Job: tie the tail of a robot's thin ABS body cover to a flat aluminium deck inside it, with no screw showing outside.

Datum: the deck's top face, and the line through its two threads.

- Deck: two M5 threads, 70 mm apart. Screws go in from above and are 16 mm long; the deck is 6 mm thick.
- Cover: its inner face is 42 mm behind the screw line at deck level and 36 mm at 30 mm above. It curves forward by about 1 mm toward the ends of a 94 mm width.
- The cover steps inward from about 39 mm above the deck.
- The cover cannot be drilled.
- A person may push or pull the tail with 150 N.
- Dry side of the deck, outdoor temperatures.
- 100 covers a year need one each.

Since the cover may not be drilled, the part is glued to it and screwed to the deck. The glued face must follow a wall that leans and curves. Printing in PA12 gives that face directly, and 100 a year would not pay for a mould.

In section it is an L. The foot is 10 mm thick and has two 5.5 mm holes, so the 16 mm screws use all 6 mm of the deck's thread. The upright is 30 mm high, below the cover's step. It is about 23 mm thick at its root and 12 mm at the top, so it does not flex and peel the glue.

The part is 94 mm wide, 12 mm past each screw. That gives some 2,800 mm² of glue, and 150 N straight through its middle loads it with only 0.05 MPa. A push or pull lower on the tail also tries to peel it: 100 mm below the middle, with no help from the rest of the cover, 150 × 100 / (94 × 30² / 6) adds about 1.1 MPa at the glue's edge, and the thin wall's bending raises that further. So the glue must be a tough one that holds on both ABS and PA12, and a glued sample must be pushed and pulled with 150 N low on the tail before the batch is made. The bonded face lies 0.05 mm off the wall, for the glue line.

The part in CadQuery (millimetres):

```python
"""Rear cover lug, in the robot's coordinates: z is up and +y forward. The deck's top face lies at z = 326, the line through its two threads at y = -388."""

import math
import cadquery as cq

CHASSIS = ((100, 322, -432, 446, 2.75, 3.1), (200, 313, -440, 452, 2.75, 3.1), (290, 293, -438, 454, 2.85, 3.2), (370, 268, -424, 448, 2.95, 3.4))
SEAM_Y, WALL = 20, 3
SEAM_GAP = 2
DRAFT = 2  # at the seam
TRIM, BOND = 10, 0.05  # formed beyond a rim; glue line
CLEAR = {3: 3.4, 4: 4.5, 5: 5.5, 6: 6.6, 8: 9, 10: 10.5}
TRAY_TOP = 320
DECK_T = 6
DECK_Z = TRAY_TOP + DECK_T
LUG_T = 10
END_LUG_X = 35
END_LUG_Y = -388
BOTH = (-1, 1)


def skin_point(rows, z, bearing):
    """A point of the rear skin. Bearing: 0 right, -90 astern."""
    weights = [math.prod((z - q[0]) / (r[0] - q[0]) for q in rows if q is not r) for r in rows]
    half, tail, n = (sum(w * r[k] for w, r in zip(weights, rows)) for k in (1, 2, 4))
    depth = SEAM_Y - tail
    c, s = math.cos(math.radians(bearing)), math.sin(math.radians(bearing))
    reach = (abs(c) ** n + abs(s) ** n) ** (-1 / n)
    return cq.Vector((half + math.tan(math.radians(DRAFT)) * depth * s * reach) * c * reach, SEAM_Y + depth * s * reach, z)


def skin_normal(rows, z, bearing):
    p = skin_point(rows, z, bearing)
    return (skin_point(rows, z, bearing + 0.01) - p).cross(skin_point(rows, z + 0.01, bearing) - p).normalized()


def under_skin(rows, z, bearing, depth):
    n = skin_normal(rows, z, bearing)
    return skin_point(rows, z, bearing) - cq.Vector(n.x, n.y, 0) * (depth / (1 - n.z ** 2))


def half_loft(sections):
    """A loft through open curves, each closed by its chord."""
    return cq.Solid.makeLoft([
        cq.Wire.assembleEdges([
            cq.Edge.makeSpline(p, parameters=list(range(len(p)))),
            cq.Edge.makeLine(p[-1], p[0]),
        ])
        for p in sections
    ])


def half_body(rows, depth):
    """The room so far under the rear skin, up to the cover's ledge. It runs on past the lower rim and the seam."""
    low = rows[0][0] - TRIM
    ledge = rows[-1][0] - SEAM_GAP - 0.8 * depth
    past, count = 2 + depth / 10, 3 * len(rows)
    return half_loft([
        [under_skin(rows, low + (ledge - low) * i / count, past - (180 + 2 * past) * k / 24, depth) for k in range(25)]
        for i in range(count + 1)
    ])


profile = [
    (END_LUG_Y - dy, DECK_Z + dz)
    for dy, dz in ((-10, 0), (50, 0), (50, 30), (24, 30), (18, LUG_T), (-10, LUG_T))
]

lug = (
    cq.Workplane("YZ")
    .polyline(profile)
    .close()
    .extrude(END_LUG_X + 12, both=True)
    .copyWorkplane(cq.Workplane("XY", origin=(0, END_LUG_Y, DECK_Z + LUG_T)))
    .pushPoints([(sx * END_LUG_X, 0) for sx in BOTH])
    .hole(CLEAR[5], LUG_T)
    .intersect(cq.Workplane(obj=half_body(CHASSIS, WALL + BOND)))
)

result = lug
```
